- A 9 mm paint hose hangs behind a robot's arm and swings over the deck. This part keeps it off the switches and sensor ahead of it.
- Two M3 threads in the 3 mm deck, 18 mm apart across the robot. Their midpoint is the origin.
- A stop station stands 128 mm ahead and 74 mm toward the robot's middle. A sensor stands 128 mm ahead and 42 mm the other way. With their leads they are up to 75 mm high.
- The hose comes from behind and can drag with about 20 N at the top, in either direction.
- Paint mist, wiping down.
- 25 a year.

One bent strip does it: a foot under the two screws and an upright behind them. It is laser-cut from 4.76 mm 5052 and bent once at a 6 mm inside radius. Tumbling takes off the edges that would wear the hose, and anodising lets paint be wiped away.

The upright is 97 mm high, 9 to 22 mm above the leads it guards. It reaches 105 mm toward the robot's middle and 75 mm the other way, and its upper corners have 14 mm radii for the hose to slide over. On both sides of the foot its lower edge is 18 mm above the deck, clear of the bend; the hose hangs from the arm and meets the upright higher up.

The stop station and the sensor set that width. The station spans 42 to 105 mm toward the middle and the sensor 30 to 74 mm the other way. An upright that reached only 46 and 18 mm would cover 4 mm of the station and none of the sensor, and a hose that comes straight from behind could pass on either side and reach them. From 50 mm toward the middle the top slopes down to 80 mm at the end, to stay clear of the shoulder's cover, which turns about 5 mm above it while the upper arm is upright. If the arm leans far back over it, the cloth can sag on to that edge, which tumbling has rounded.

The foot is 36 mm wide. At its root, 20 N x 97 mm = 1.9 N m on 136 mm³ gives 14 MPa. Pushed forward, the foot levers on its front edge 10 mm from the screws, which puts about 97 N on each M3. A pull at the upright's far end also twists the foot: 20 N x 105 mm = 2.1 N m, which over 18 mm puts about 117 N sideways on each M3, and about 8 MPa of shear on the root. Screws and plate bear both easily.

CAD program (CadQuery, mm):

```python
"""Hose fender. Keeps the hanging paint hose off the fittings on the deck.

x runs backward from the foot's front edge, y up from the deck, and z away from the robot's middle; the screws' midpoint is at x = 10.
"""

import cadquery as cq

PLATE_T = 4.76
FENDER_BEND_R = 6
CLEARANCE_M3 = 3.4

BRACKET_FOOT, FOOT_HOLE = 44, 34

# Foot and upright, bent from one plate
fender = (
    cq.Workplane("XY", origin=(0, 0, -110))
    .polyline([
        (0, 0),
        (BRACKET_FOOT + PLATE_T, 0),
        (BRACKET_FOOT + PLATE_T, 100),
        (BRACKET_FOOT, 100),
        (BRACKET_FOOT, PLATE_T),
        (0, PLATE_T),
    ])
    .close()
    .extrude(190)
    .edges("|Z").edges(">X and <Y").fillet(FENDER_BEND_R + PLATE_T)
    .edges("|Z").edges(cq.selectors.NearestToPointSelector((BRACKET_FOOT, PLATE_T, -15)))
    .fillet(FENDER_BEND_R)
)

# The upright covers stop station and sensor, and slopes down under the shoulder's cover
outline = (
    cq.Workplane("YZ")
    .polyline([(0, -18), (18, -18), (18, -105), (80, -105), (97, -50), (97, 75), (18, 75), (18, 18), (0, 18)])
    .close()
    .extrude(60)
    .edges("|X").edges(cq.selectors.BoxSelector((-1, 17, -110), (61, 19, 80))).fillet(6)
    .edges("|X").edges(cq.selectors.BoxSelector((-1, 79, -110), (61, 98, 80))).fillet(14)
)

screw_holes = (
    cq.Workplane("XZ")
    .pushPoints([(BRACKET_FOOT - FOOT_HOLE, z) for z in (-9, 9)])
    .circle(CLEARANCE_M3 / 2)
    .extrude(-PLATE_T)
)

result = fender.intersect(outline).cut(screw_holes)
```
